We need the piece that holds a servo and a ball screw's thrust bearings at the end of a small slide in a surgical robot. Take the screw axis at the slide's end face as datum. The face has M4 threads 31 mm to each side, 3 and 13 mm below the axis, and 4 mm dowels 31 mm to each side, 5 mm above it. The bearing pair is 17 mm across and 12 mm long, held by a cap with four M3 screws at ±12 and ±8 mm. The screw's locknut, 12 mm across and 5 mm long, turns against the pair on the servo's side. The servo has a 40 mm square flange, a 30 mm pilot, four M4 screws on a 46 mm circle and a shaft 25 mm long. A 19 × 20 mm coupling joins it to the screw, whose end reaches 29.4 mm out, and must be tightened in place. A 6 mm rubber bumper sits 17 mm above the axis. A clip for the limit switches' leads is screwed to one side with an M3 screw, 40 mm out from the face and 12 mm below the axis. The mounting surface lies 21 mm below the axis and a table passes 21 mm above. Thrust peaks at 300 N; eight a year.

The bearings and the servo must share one axis, so I mill both seats into a single block of 6061. It is 56 mm long, which leaves the shaft and the screw's end just clear of each other inside the coupling.

The body is 40 mm square, matching the servo and leaving 1 mm above and below. A 10 mm flange, 72 mm wide, reaches the slide's screws and dowels. The bearing seat is 11.4 mm deep, so the 12 mm pair stands out 0.6 mm and the cap always clamps it. Behind it a shoulder with a 13.5 mm hole takes the thrust toward the servo: 300 N on 84 mm² is 3.6 MPa. The hole clears the locknut by 0.75 mm all round.

The coupling turns in a 24 mm bore, 2.5 mm clear all round, with at least 8 mm of wall beside it. A 26 × 18 mm window through top and bottom lets a key reach both set screws. Its 5.5 mm corners suit an ordinary cutter. One side also has an M3 thread for the cable clip.

The part in CadQuery (millimetres):

```python
"""Motor bracket. Holds the thrust bearings and the servo. Its origin is on the screw's axis, at the stage body's end."""

import math
import cadquery as cq

METRIC = {1.6: (0.35, 1.8, 3.5, 3, 1.6, 1.5), 2: (0.4, 2.4, 4.3, 3.8, 2, 1.5), 2.5: (0.45, 2.9, 5, 4.5, 2.5, 2), 3: (0.5, 3.4, 6, 5.5, 3, 2.5),
          4: (0.7, 4.5, 8, 7, 4, 3), 5: (0.8, 5.5, 9.5, 8.5, 5, 4), 6: (1, 6.6, 11, 10, 6, 5)}
BEARINGS = {"683": (3, 7, 3, 4.3), "686": (6, 13, 5, 8.2), "698": (8, 19, 6, 11.5), "71802": (15, 24, 5, 17.9), "706": (6, 17, 6, 9.4), "RB3510": (35, 60, 10, 46)}
DRILL_POINT = 140
LEAD_IN = 0.3
FIT = 0.02  # a dowel's hole is this much under where it is pressed in, and over where it locates
CLAMP = 0.6  # a pair of bearings stands out of its seat by more than its width may fall short (0.5), so that its cap clamps it; a single one by half
LEFT = (-1, 0, 0)
RIGHT = (1, 0, 0)
FRONT = (0, -1, 0)


def corners(a, b):
    return [(i * a, j * b) for i in (-1, 1) for j in (-1, 1)]


def polar(r, angle):
    return r * math.cos(math.radians(angle)), r * math.sin(math.radians(angle))


def ring_of(d, count, start=0):
    return [polar(d / 2, start + 360 * k / count) for k in range(count)]


def on_x(x, spots):
    return [(x, y, z) for y, z in spots]


def on_y(y, spots):
    return [(x, y, z) for x, z in spots]


SERVO_W = 40
SERVO_PILOT = 30
SERVO_HOLES = ring_of(46, 4, 45)
THRUST_D, THRUST_L, THRUST_RELIEF = BEARINGS["706"][1], 2 * BEARINGS["706"][2], 13.5  # angular contact pair
CAP_HOLES = corners(12, 8)
COUPLING_L = 20
SCREW_Z = 21
RAIL_Y = 31
END_HOLES, END_DOWELS = [(y, z) for y in (-RAIL_Y, RAIL_Y) for z in (8, 18)], [(-RAIL_Y, 26), (RAIL_Y, 26)]
END_W = 72
BRACKET_L = 56
BRACKET_FLANGE = 10
COUPLING_ROOM = 24
COUPLING_X = 20.5
BRACKET_CLIP = (-40, -12)


def sink(body, spots, way, *profile):
    """Cuts a round hole at each spot. The profile is (diameter, depth) from the mouth inward."""
    points = [(0, 0)] + [(d / 2, depth) for d, depth in profile]
    if profile[-1][0] > 0:
        points.append((0, profile[-1][1]))
    tool = cq.Workplane("XZ").polyline(points).close().revolve(360, (0, 0), (0, 1)).val()
    for spot in spots:
        body = body.cut(cq.Workplane(obj=tool.moved(cq.Plane(origin=spot, normal=way).location)))
    return body


def point_of(d, angle=DRILL_POINT):
    return d / 2 / math.tan(math.radians(angle / 2))


def drill(body, spots, way, d, depth):
    return sink(body, spots, way, (d, 0), (d, depth))


def clear(body, spots, way, m, depth):
    """Clearance holes for screws of size m."""
    return drill(body, spots, way, METRIC[m][1], depth)


def tap(body, spots, way, m, depth):
    pitch = METRIC[m][0]
    core, drilled = m - pitch, depth + 3 * pitch
    return sink(body, spots, way, (m, 0), (m, depth), (core, depth), (core, drilled), (0, drilled + point_of(core)))


def seat(body, spots, way, d, depth):
    """A bored seat with its lead-in and a flat shoulder."""
    return sink(body, spots, way, (d + 2 * LEAD_IN, 0), (d, LEAD_IN), (d, depth))


def ream(body, spots, way, d, depth):
    """A dowel's through hole with its lead-in."""
    return seat(body, spots, way, d, depth)


flange = cq.Workplane("XY").box(BRACKET_FLANGE, END_W, SERVO_W).translate((-BRACKET_FLANGE / 2, 0, 0))
bracket = (
    cq.Workplane("XY")
    .box(BRACKET_L, SERVO_W, SERVO_W)
    .translate((-BRACKET_L / 2, 0, 0))
    .union(flange)
    .edges(cq.selectors.BoxSelector((-BRACKET_FLANGE - 1, -SERVO_W / 2 - 1, -1), (-BRACKET_FLANGE + 1, SERVO_W / 2 + 1, 1)))
    .fillet(5.5)
)
bracket = seat(bracket, [(0, 0, 0)], LEFT, THRUST_D, THRUST_L - CLAMP)
bracket = drill(bracket, [(0, 0, 0)], LEFT, THRUST_RELIEF, BRACKET_L)
bracket = seat(bracket, [(-BRACKET_L, 0, 0)], RIGHT, SERVO_PILOT, 3)
bracket = drill(bracket, [(-BRACKET_L, 0, 0)], RIGHT, COUPLING_ROOM, BRACKET_L - THRUST_L - 3)

# window for the coupling's key
window = cq.Workplane("XY").box(26, 18, SERVO_W).edges("|Z").fillet(5.5)
bracket = bracket.cut(window.translate((-COUPLING_X - COUPLING_L / 2, 0, 0)))

bracket = tap(bracket, on_x(0, CAP_HOLES), LEFT, 3, 6)
bracket = tap(bracket, on_x(-BRACKET_L, SERVO_HOLES), RIGHT, 4, 8.5)
bracket = clear(bracket, [(0, y, z - SCREW_Z) for y, z in END_HOLES], LEFT, 4, BRACKET_FLANGE)
bracket = ream(bracket, [(0, y, z - SCREW_Z) for y, z in END_DOWELS], LEFT, 4 + FIT, BRACKET_FLANGE)
bracket = tap(bracket, on_y(SERVO_W / 2, [BRACKET_CLIP]), FRONT, 3, 5)

result = bracket
```
